A servo motor is mounted by this part, which also holds its front bearing; 1,200 are made a year. Measured from the mounting face, the machine takes a pilot of 38.10 mm (+0/−0.03), 2.5 mm high, and four 5 mm holes on a 47.14 mm square. The bearing, 22 mm outside, lies from 3.5 to 9.5 mm behind the face; its outer ring is solid outside 18.2 mm. An M24 × 1 ring screwed in from the front clamps it. A 12.5 mm shaft collar turns behind it. The motor's housing starts at 8.6 mm with a 49 mm bore, four M4 threads on 47.6 × 32.8 mm and a 2.5 mm dowel, 16.4 and 23.8 mm off the axes, standing out 3 mm. Winding parts begin at 13 mm. The bearing brings 121 N radially and 89 N toward the rear, in dry air.

Pilot, bearing seat and housing spigot must share one axis, so all three are turned in one chucking from 6061-T6. The square outline and the holes are milled afterwards.

The plate is 8.6 mm thick and 57.2 mm square. A 48.96 mm spigot, 3.4 mm long, centres it in the housing. The bearing's 22.01 mm seat ends at a shoulder 2.5 mm thick. Its 19 mm bore touches the outer ring only and lets the collar turn. The inward push goes straight into this shoulder.

In front of the seat are 4 mm of M24 × 1 thread and a relief of 24.4 mm, where the threading tool runs out.

The M4 heads must lie below the mounting face. Their seats are 4.2 mm deep and leave 4.4 mm under the heads. Between each seat and the nearest mounting hole 0.9 mm of metal remains, or 0.5 mm at the chamfered edges.

CAD program (build123d, mm):

```python
"""Front flange."""

import math
from build123d import *

FRAME = 57.2
CORNER_R = 3.5
EDGE = 0.4
HOLE_EDGE = 0.2
SMALL_EDGE = 0.3
LEAD_IN = 0.5
FLANGE_T = 8.6
MOUNT_PITCH = 47.14
MOUNT_D = 5
PILOT_D = 38.09  # 38.10 +0/-0.03
PILOT_H = 2.5
TIE_X, TIE_Y = 47.6, 32.8  # pitches of the screws that hold the end plates
M4_CLEAR = 4.5
M4_SEAT_D = 7.5
M4_SEAT_H = 4.2
DOWEL_L = 8
DOWEL_SUNK = 5
DOWEL_HOLE_D = 2.7
DOWEL_OUT = DOWEL_L - DOWEL_SUNK
DOWEL_ROOM = 1  # under each of its ends
FRONT_BORE_D = 49
SPIGOT_PLAY, SPIGOT_H = 0.04, 3.4
FRONT_BEARING = (10, 22, 6, 13.8)  # 6900
BEARING_SEAT_D = 22.01  # H7
FRONT_BEARING_AT = 3.5
FRONT_SHOULDER_AT = FRONT_BEARING_AT + FRONT_BEARING[2]
RACE_CLEAR_D = 19  # shoulders touch the outer rings only
RETAINER_D = 24
RETAINER_THREAD_L, RELIEF_D, RELIEF_W = 4, 24.4, 1.6


def corners(x_pitch, y_pitch):
    return [(sx * x_pitch / 2, sy * y_pitch / 2) for sx, sy in ((1, 1), (-1, 1), (-1, -1), (1, -1))]


MOUNTS = corners(MOUNT_PITCH, MOUNT_PITCH)
TIES = corners(TIE_X, TIE_Y)
FRONT_DOWEL = (TIE_Y / 2, -TIE_X / 2)


def facing_front(z):
    """A plane at z that looks toward the shaft's tip."""
    return Plane((0, 0, z), x_dir=(1, 0, 0), z_dir=(0, 0, -1))


def half_section(*points):
    """The sketch of a turned shape, from (diameter, z) corners."""
    with BuildSketch(Plane.XZ) as sketch:
        with BuildLine():
            Polyline([(d / 2, z) for d, z in points], close=True)
        make_face()
    return sketch.sketch


def spigot(d, root, end, edge):
    """The half section of a round boss with a chamfered end."""
    return half_section((0, root), (d, root), (d, end - math.copysign(edge, end - root)), (d - 2 * edge, end), (0, end))


def rims(part, z, radius):
    """The round edges of that radius at height z."""
    return [e for e in part.edges().filter_by(GeomType.CIRCLE) if abs(e.radius - radius) < 1e-4 and abs(e.arc_center.Z - z) < 1e-4]


back, thread_end = FLANGE_T + SPIGOT_H, RETAINER_THREAD_L - PILOT_H
relief_end = thread_end + RELIEF_W
with BuildPart() as flange:
    with BuildSketch():
        RectangleRounded(FRAME, FRAME, CORNER_R)
    extrude(amount=FLANGE_T)
    chamfer(flange.edges().filter_by(Plane.XY), EDGE)
    revolve(spigot(PILOT_D, 0, -PILOT_H, EDGE))  # NEMA 23 pilot
    revolve(spigot(FRONT_BORE_D - SPIGOT_PLAY, FLANGE_T, back, LEAD_IN))
    # Retainer's thread, its relief, bearing seat and shoulder
    revolve(half_section(
        (0, -PILOT_H), (RETAINER_D + 2 * HOLE_EDGE, -PILOT_H), (RETAINER_D, HOLE_EDGE - PILOT_H), (RETAINER_D, thread_end),
        (RELIEF_D, thread_end), (RELIEF_D, relief_end), (BEARING_SEAT_D + 2 * EDGE, relief_end), (BEARING_SEAT_D, relief_end + EDGE),
        (BEARING_SEAT_D, FRONT_SHOULDER_AT), (RACE_CLEAR_D, FRONT_SHOULDER_AT), (RACE_CLEAR_D, back), (0, back)), mode=Mode.SUBTRACT)
    with Locations(facing_front(0)):
        with Locations(MOUNTS):  # NEMA 23 holes
            Hole(MOUNT_D / 2)
        with Locations(TIES):
            CounterBoreHole(M4_CLEAR / 2, M4_SEAT_D / 2, M4_SEAT_H)
    with Locations((*FRONT_DOWEL, FLANGE_T)):
        CounterSinkHole(DOWEL_HOLE_D / 2, DOWEL_HOLE_D / 2 + SMALL_EDGE, DOWEL_OUT + DOWEL_ROOM, 90)
    chamfer(rims(flange, 0, MOUNT_D / 2) + rims(flange, 0, M4_SEAT_D / 2), HOLE_EDGE)

result = flange.part
```
